In a 30-cell battery pack one cell's plus pole has to be joined to a heavy lead that runs past the cell's side. This part makes that connection.

Looking at the cell's end, with its axis as datum: the plus pole is 6.6 mm across and stands 1.2 mm above the can's shoulder. The can is 18.4 mm across and is the minus pole. A 0.5 mm paper ring covers the shoulder. The lead, 3.6 mm thick, runs parallel to the cell, with its centre 3.3 mm to one side and 10.7 mm below the axis. An insulating sheet is stuck over the end afterwards, so nothing may stand up from it.

It carries 13.5 A at most, half of what the pack gives. The pole is joined by resistance spot welding and the lead by soldering, without overheating the cell. The pack is sealed but sees -10 to 45 °C and vibration. One per pack, 50,000 a year.

Spot welding and soldering ask for different things of the metal. Thin mild steel welds well because it resists the current, and a 3 µm nickel coat takes solder and keeps off rust. I stamp the tab from 0.3 mm DC01, tumble off the burrs that could cut the paper, and plate it.

An 8 mm disc covers the whole 6.6 mm pole, with room for the weld spots. From it an ear 4.4 mm wide runs 11.2 mm to the lead's centre and ends in a full round, a little wider than the 3.6 mm lead. The joint is then centred 2 mm outside the can's edge, away from the pole.

The ear's section is 1.3 mm², so it has about 1.1 mΩ over its length. At 13.5 A that is 0.2 W.

The tab stays flat. It lies at the pole's height, 1.2 mm above the shoulder, with the paper ring between them.

CAD program (CadQuery, mm):

```python
"""Bridge tab, from one cell's plus pole to the heavy lead.

The origin is the pack's: the cell's axis is at x = 68.6, y = 50.8, and the lead's centre at EAR_AT. The face at z = 0 is welded to the pole.
"""

import math
import cadquery as cq

CELL_PITCH = 19.6
CELL_LAYERS = (50.8, 67.8)
ROW_CELLS = 15
NICKEL = 0.3
NICKEL_WIDTH = 8
EAR_AT = (65.3, 40.1)
EAR_WIDTH = 4.4


def cell_centres():
    """(x, z) of one row. Cells 1 and 2, 3 and 4 and so on are parallel pairs; the last cells of the two rows are a pair too."""
    return [((k - (ROW_CELLS - 1) / 2) * CELL_PITCH / 2, CELL_LAYERS[k % 2]) for k in range(ROW_CELLS)]


def nickel_plate(cell, ear, width=EAR_WIDTH):
    """Spot welded on the cell's end. It reaches half a strip's width past the cell's centre; an ear runs from there."""
    (ax, ay), (bx, by) = cell_centres()[cell], ear
    length = math.hypot(bx - ax, by - ay)
    angle = math.degrees(math.atan2(by - ay, bx - ax))
    strip = (
        cq.Workplane("XY")
        .center((ax + bx) / 2, (ay + by) / 2)
        .slot2D(length + width, width, angle)
        .extrude(NICKEL)
    )
    return cq.Workplane("XY").center(ax, ay).circle(NICKEL_WIDTH / 2).extrude(NICKEL).union(strip)


result = nickel_plate(-1, EAR_AT)
```
